Where a robot's wrist joint turns, a seam must be closed against splashes, and the clamping screws beside it must be hidden. Design the piece that does both. z runs along the joint axis from the coupling ring's bolting face.

- Coupling ring: a rim 99 mm across ends at z = 4.5; above it a neck 90 mm across runs to z = 15. Six M4 screw heads, 7 mm across, lie in pockets in the neck, centred at z = 8.1.
- A loose PTFE washer, 90.4 to 99.2 mm across and 1 mm thick, lies against the turning housing, with its free face at z = 12. It needs a light, even push of about 10 N toward the housing.
- The housing is 100 mm across and turns at up to 180°/s.
- The arm carries on from both sides of the seam, so the piece is slipped over the housing's open end before the joint is closed, and waits there. It is pushed onto the neck last, and comes off the neck again for service.
- Quantity: 1,800 a year.

To pass over a 100 mm housing and then grip a 90 mm neck, the piece has to stretch, so it is a closed ring of NBR pressed in a mould. Its bore is 88.8 mm. It stretches by about 13% on the way and stays 1.4% stretched on the neck.

Two jobs shape the section. A thick body, from the rim up to z = 9.8, and a 1.6 mm wall above it, up to z = 11.4, cover the screw heads but for their top 0.2 mm, which the lip hides. The body is moulded 99.2 mm across, close to the housing's outline. A small bead, 0.15 mm proud, presses on the rim below.

Above the body a thin lip leans outward, like that of a V-ring. Its tip is moulded to z = 12.5, so the washer bends it by 0.5 mm. A soft lip keeps the push light and even where a solid ring would jam. The 10 N is an estimate to be tested. A gap of 0.4 mm below the lip's root frees it from the body.

CAD program (build123d, mm):

```python
"""Small band."""

from types import SimpleNamespace
from build123d import *

HEAD = {2: 3.8, 3: 5.5, 4: 7, 5: 8.5, 6: 10}
LARGE = SimpleNamespace(
    name="Large",
    r=60, mouth=16, branch_r=58.5, branch_z=80, branch_face=71, blend=(5.4, 10, 23), seam=33.5, seam_slope=0.44,
    ring=6, shoulder=54.5, light_out=(55.5, 61), light_in=(46.5, 64), crown=66.5, cap_slope=0.16,
    wall=4, link_wall=4.6, flange=8, pilot_r=30, bolt_r=40, coupling_screw=(5, 16), link_screw=(6, 20), dowel=(4, 16),
    socket_r=46, neck_r=54.5, spline_z=15, radial_screw=(5, 10), output_screw=(4, 20), output_screws=16, housing_screw=(4, 25), module_screw=(3, 30),
    gear_r=55, gear_bolt_r=51, spline_r=42.5, spline_bolt_r=38.5, spline=9, pitch_r=31.3, race=(34, 44), race_width=21, hat=3, hat_r=40,
    ledge=7, ledge_hole=4.9, module_pin=(6, 4), post_flats=6, spline_screw=(3, 10), notch_x=32,
    stator_r=42.5, air_gap_r=31.5, stator=30, end_turns=4, coils=18,
    shell_r=46, rear_wall=5, shaft_r=15, bearing_r=21, seal_r=20, brake_r=36, brake_bolt_r=32.5,
    end_r=13, tube_r=10.5, tube_end_r=9.5, tube_bearing_r=13.5, cable_r=7, lead=3, trunk=2.8,
)
SMALL = SimpleNamespace(
    name="Small",
    r=50, mouth=13, branch_r=48, branch_z=64, branch_face=63, blend=(3, 10, 16), seam=29, seam_slope=0.5,
    ring=4.5, shoulder=52, light_out=(40, 62.5), light_in=(32, 63.5), crown=64.5, cap_slope=0.11,
    wall=3.5, link_wall=4, flange=7, pilot_r=21, bolt_r=29, coupling_screw=(4, 12), link_screw=(4, 20), dowel=(3, 12),
    socket_r=36, neck_r=45, spline_z=11.5, radial_screw=(4, 10), output_screw=(3, 16), output_screws=8, housing_screw=(3, 25), module_screw=(3, 25),
    gear_r=40, gear_bolt_r=37, spline_r=30, spline_bolt_r=27, spline=6.5, pitch_r=21.9, race=(24, 31.5), race_width=16.5, hat=2.5, hat_r=29,
    ledge=6, ledge_hole=4, module_pin=(5, 3), post_flats=5.5, spline_screw=(2, 8), notch_x=26,
    stator_r=30, air_gap_r=19.5, stator=26, end_turns=4, coils=12,
    shell_r=33.5, rear_wall=6, shaft_r=12.5, bearing_r=18.5, seal_r=17.5, brake_r=29, brake_bolt_r=24.5,
    end_r=11, tube_r=9, tube_end_r=8.3, tube_bearing_r=11.5, cable_r=6, lead=1.8, trunk=2.2,
)
SLIDE_RING = 1
BAND_STRETCH, BAND_BEAD, LIP_PRESS, LIP_GAP = 0.6, 0.15, 0.5, 0.4  # the band is 1% small; its bead; how far its lip is bent
LIP, LIP_HINGE, LIP_RISE, LIP_LAND = 1.2, 1.6, 1.1, 0.8
SOCKET_WALL = 2
PLATE = 3
SHELL_FLANGE = 4
BEARING = 7
SEAL = 4
SPRING = 1.2
BRAKE = 14
FLAT_PLAY = 0.07  # on each flat of a rotor shaft, in the wave generator and in the brake disc
CAM_RECESS = 1.2
CAM_GROOVE = (0.4, 0.7)
POST = 55
SPACER = 6
BOARD = 1.6
FLAT = 0.7
FLANGE_HUB = 7
TUBE_BEARING = 4
CODE_RING = (10.5, 17.5, 1.5)
CHIP = 0.9
READ_GAP = 0.4
BOARD_SHIM, RING_SHIM, RING_HUB = 0.5, 1, (4, 0.6)  # the shims that set the two reading gaps, at mid range; height and floor of the output ring's hub
RIB_DEPTH = 4.4
RIB_PLAY = 0.4
PLUG_Z = 2.5
NOTCH_SOCKETS = (16.5, 1, -11.7, -20.7)  # y of those along the notch: motor, onward power, onward bus, brake
SENSOR_NOTCH = (12, 9)
DOWEL_ANGLE = 15
for J in (LARGE, SMALL):  # the stack, from the output to the cap
    J.bore_r = J.r - J.wall
    J.band_top = J.mouth - SLIDE_RING
    J.radial_z, J.radial_seat = J.ring + HEAD[J.radial_screw[0]] / 2 + 0.1, J.socket_r + SOCKET_WALL
    J.radial_angles = [DOWEL_ANGLE + n * 360 / J.output_screws for n in range(J.output_screws) if n % 4]
    J.output_angles = [DOWEL_ANGLE + (n + 0.5) * 360 / J.output_screws for n in range(J.output_screws)]
    J.race_z = J.spline_z + J.spline
    J.hat_z = J.race_z + 1 + J.race_width
    J.plate_z, J.hat_pilot_r = J.hat_z + J.hat, J.race[1] + 2.5
    J.shell_z = J.plate_z + PLATE
    J.ledge_z = J.shell_z + SHELL_FLANGE
    J.ledge_top = J.ledge_z + J.ledge
    J.stator_z = J.shell_z + 1
    J.core = (J.stator_z + J.end_turns, J.stator_z + J.stator - J.end_turns)
    J.rear_z = J.stator_z + J.stator + 1
    J.brake_z = J.rear_z + J.rear_wall
    J.brake_top = J.brake_z + BRAKE
    J.hub_r, J.hub_top = J.bearing_r + 2.5, J.rear_z + BEARING + SPRING + 1.5
    J.seal_z = J.shell_z - BEARING - 3 - SEAL
    J.shaft_bore_r, J.cam_seat_r, J.magnet_seat_r = J.tube_r + 1, J.shaft_r - 1, J.shaft_r + 1.5
    J.flat_r, J.flat_z = J.shaft_r - 0.5 - FLAT - FLAT_PLAY, J.hub_top + 0.5
    J.nose_z, J.inner_seal_r = J.spline_z - SEAL + 0.6, J.end_r + 4
    J.encoder_board_z = J.brake_top + BOARD_SHIM + SPACER
    J.motor_ring_z, J.output_ring_z = J.encoder_board_z - CHIP - READ_GAP - CODE_RING[2], J.encoder_board_z + BOARD + CHIP + READ_GAP
    J.tube_bearing_z = J.motor_ring_z - 0.3 - TUBE_BEARING
    J.encoder_hub_z, J.encoder_top = J.tube_bearing_z - 3.2, J.output_ring_z + RING_HUB[0]
    J.drive_board_z = J.ledge_top + POST
    J.light_board_z = J.drive_board_z + BOARD + SPACER
    J.tower_z = J.light_board_z + BOARD
    J.board_r = J.bore_r - 3
    J.link_flange, J.head_seat_r = J.flange + 2, J.bolt_r + HEAD[J.link_screw[0]] / 2 + 1
    J.cam_z, J.cam_top, J.cam_flat_r = J.spline_z + 0.7, J.race_z - 0.5, J.end_r + 0.25 - FLAT_PLAY
    J.cam_hub_z, J.cam_groove_r = J.cam_z + CAM_RECESS, J.cam_seat_r - CAM_GROOVE[0]
    J.step_r = J.stator_r - 1.5
    J.tube_seat_r, J.tube_z, J.tube_top = J.tube_r - 0.5, J.ring - FLANGE_HUB + 2, J.encoder_top - RING_HUB[1] - RING_SHIM
    J.rib_r = J.bore_r - RIB_PLAY - RIB_DEPTH
    J.sensor_r, J.sensor_notch_r = J.brake_bolt_r + 2, J.board_r - SENSOR_NOTCH[1]
    J.lamp_bore_r = J.gear_bolt_r - 6
    J.riser_r, J.plug_z = J.shell_r + 4 + J.lead * 5 / 3, J.drive_board_z + BOARD + PLUG_Z
    J.motor_socket, J.branch_power, J.branch_bus, J.brake_socket = [(J.notch_x - 1, y) for y in NOTCH_SOCKETS]


def chamfered(corners):
    """A half section (r, z) in which each corner with a third number is broken by that much."""
    points = []
    for before, corner, after in zip(corners[-1:] + corners, corners, corners[1:] + corners[:1]):
        here = Vector(*corner[:2])
        if len(corner) == 2:
            points.append(corner)
        else:
            ends = [here + (Vector(*other[:2]) - here).normalized() * corner[2] for other in (before, after)]
            points += [(round(p.X, 3), round(p.Y, 3)) for p in ends]
    return points


def half_section(corners):
    with BuildSketch(Plane.XZ, mode=Mode.PRIVATE) as sketch:
        with BuildLine():
            Polyline(*dict.fromkeys(chamfered(corners)), close=True)
        make_face()
    return sketch.sketch


def band_section(J):
    """As moulded. Its body is stretched on the neck and covers the radial screws. Only its lip, bent like a V-ring's, presses:
    with about 10 N it holds the slide ring against the housing's mouth, and a bead against the coupling ring's rim."""
    inner, outer, tip = J.neck_r - BAND_STRETCH, J.r - 0.4, J.band_top + LIP_PRESS
    hinge, root, lip_r = inner + LIP_HINGE, tip - LIP_RISE, outer - 0.6
    body = root - LIP - LIP_GAP
    return [(inner, J.ring), (outer - 2, J.ring), (outer - 1.4, J.ring - BAND_BEAD), (outer, J.ring + 0.3), (outer, body), (hinge, body),
            (hinge, root - LIP), (lip_r, tip - LIP + 0.2), (lip_r, tip), (lip_r - LIP_LAND, tip), (hinge, root), (inner, root)]


J = SMALL

with BuildPart() as part:
    revolve(half_section(band_section(J)), Axis.Z)

result = part.part
```
